A toy robot's head needs a removable lid that a card reader can see through and a child can lean on with 100 N. From the ledge that it lies on (inner radius 38.5, in a recess of radius 41.65) and the head's axis, two 2.9 x 9.5 screws with 5.5 mm heads hold it at y ±35.7, in bosses level with the ledge, and a 60 x 40 x 1.6 mm reader board hangs with its upper face 1 mm above the ledge, on 2.2 x 6.5 screws at x -15.5 and 19.5. A soft skin, 1 mm thick, is later moulded over it to a crown of radius 97 whose top is 11.5 mm up; the skin's antennae are pulled with 70 N and anchored by 4.5 mm shanks at y ±15.5 with 10 mm heads inside, on 20,000 lids a year.

The reader's field rules out metal, and the soft skin needs a plastic that it bonds to. ABS, injection moulded in a straight pull, does both. The wall is 2 mm and follows the crown 1 mm below the skin's surface.

Two 4.5 mm holes let the skin's anchors through. A 10 mm head bears on 78.5 - 15.9 = 63 mm² round its hole, so a 70 N pull presses with only 1.1 MPa.

The cap's screws sit on 7 mm seats, 3.1 mm above the ledge, that the skin leaves bare, so the heads clamp hard plastic. Below each seat a boss reaches down to the ledge's level, and the screw squeezes a solid column instead of bending the dome.

Two bosses take the reader's screws. Both lie on the board's centre line, so each has a cross rib 24 mm long that keeps the board from rocking.

The part in CadQuery (millimetres):

```python
"""Cap, as it lies in the head: Z is up along the head's axis, and the ledge is at z = 79."""

import math
import cadquery as cq

RIB = 1.2
SKIN_DRAFT = 1  # the outer wall leans in by this
RIB_DRAFT = 0.6
PLAY = 0.1
LEAD_IN = 0.4
ROOT_R = 0.6  # in the corners at the roots of ribs and bosses
BIG_HEAD_H = 2.4
BIG_CLEAR = 3.2
SMALL_PILOT = 1.75
SMALL_BOSS = 4.8
SMALL_L = 6.5
TIP_ROOM = 0.7  # under the tip in a blind hole
CROWN_R, CROWN_Z = 97, 90.5
CAP_R = 41.3
LEDGE_Z, OPENING_R = 79, 38.5  # the rebate that the cap lies in
SCREW_OFF = 35.7  # the cap's screws lie this far to either side, along Y
CAP_SEAT_D, CAP_SEAT_Z = 7, 82.1
SKIN, CAP_WALL = 1, 2  # the solid tips are too thick for ABS, so the antennae are one with a TPU skin, moulded over the cap and down into its seam
KEY_Y = 15.5
KEY_D = 4.5
THICK = 1.6
READER_Z = 80
READER_HOLES = [(-15.5, 0), (19.5, 0)]
READER_REST_W = 24
SIDES = (1, -1)
MIDDLE = [(0, 0)]
CAP_HOLES = [(0, s * SCREW_OFF) for s in SIDES]
KEYS = [(0, s * KEY_Y) for s in SIDES]


def lean(height, draft=RIB_DRAFT):
    return abs(height) * math.tan(math.radians(draft))


def cones(places, z, r1, r2, height):
    """Cones along Z that start at height z; a negative height points them down."""
    cone = cq.Solid.makeCone(r1, r2, abs(height), cq.Vector(0, 0, z), cq.Vector(0, 0, height))
    return cq.Workplane("XY").pushPoints(places).eachpoint(lambda loc: cone.moved(loc), combine=True)


def post(places, root, tip, d, draft=RIB_DRAFT):
    """Drafted bosses or cored holes along Z, d across at their tip."""
    return cones(places, root, d / 2 + lean(tip - root, draft), d / 2, tip - root)


def cylinders(places, z, d, height):
    return cq.Workplane("XY", origin=(0, 0, z)).pushPoints(places).circle(d / 2).extrude(height)


def crown(inset=0):
    """The ball that the top of the head is part of, or the surface so far inside it."""
    return cq.Workplane("XY", origin=(0, 0, CROWN_Z - CROWN_R)).sphere(CROWN_R - inset)


def within(low, high):
    """Picks the edges that lie wholly between two heights."""
    return lambda e: e.BoundingBox().zmin > low and e.BoundingBox().zmax < high


def cap_outside():
    """The cap as a solid, under its skin. The screws' seats stand up through the skin."""
    return (
        cylinders(MIDDLE, LEDGE_Z, 2 * (CAP_R - SKIN), CROWN_Z - LEDGE_Z)
        .intersect(crown(SKIN))
        .union(cylinders(CAP_HOLES, LEDGE_Z, CAP_SEAT_D, CAP_SEAT_Z - LEDGE_Z))
        .cut(cylinders(CAP_HOLES, CAP_SEAT_Z, CAP_SEAT_D, 2 * BIG_HEAD_H))
    )


def reader_rests():
    """A boss with a cross rib for each of the reader's screws"""
    rests = post(READER_HOLES, CROWN_Z, READER_Z, SMALL_BOSS)
    height = CROWN_Z - READER_Z
    more = lean(height)
    for x, y in READER_HOLES:
        # the wedge narrows along its plane's y, which points down
        plane = cq.Plane(origin=(x, y, (CROWN_Z + READER_Z) / 2), xDir=(1, 0, 0), normal=(0, 1, 0))
        rib = cq.Workplane(plane).wedge(
            RIB + 2 * more, height, READER_REST_W + 2 * more,
            more, more, more + RIB, more + READER_REST_W,
        )
        rests = rests.union(rib)
    return rests


def cap_room():
    """The room under the cap, less its screw seats and the reader's bosses"""
    return (
        crown(SKIN + CAP_WALL)
        .intersect(post(MIDDLE, LEDGE_Z, CROWN_Z, 2 * (OPENING_R - CAP_WALL), SKIN_DRAFT))
        .cut(post(CAP_HOLES, CROWN_Z, LEDGE_Z, CAP_SEAT_D + 2 * RIB))
        # the rim of the ceiling, along the wall and the screw seats
        .edges().filter(within(LEDGE_Z + 0.5, 83)).fillet(ROOT_R)
        .cut(reader_rests())
        # the roots of the reader's rests
        .edges().filter(within(84, 87)).fillet(ROOT_R)
    )


# cored screw holes, SMALL_PILOT across halfway down, with a lead-in at the mouth
pilot_depth = SMALL_L - THICK + TIP_ROOM
taper = lean(pilot_depth) / 2

cap = (
    cap_outside()
    .cut(cap_room())
    .cut(cones(READER_HOLES, READER_Z, SMALL_PILOT / 2 + taper, SMALL_PILOT / 2 - taper, pilot_depth))
    .cut(cones(READER_HOLES, READER_Z, SMALL_PILOT / 2 + LEAD_IN, SMALL_PILOT / 2 - LEAD_IN, 2 * LEAD_IN))
    # for the two screws, and for the skin's keys
    .cut(cylinders(CAP_HOLES, LEDGE_Z, BIG_CLEAR + 2 * PLAY, CAP_SEAT_Z - LEDGE_Z))
    .cut(cylinders(KEYS, READER_Z, KEY_D, CROWN_Z - READER_Z))
)

result = cap
```
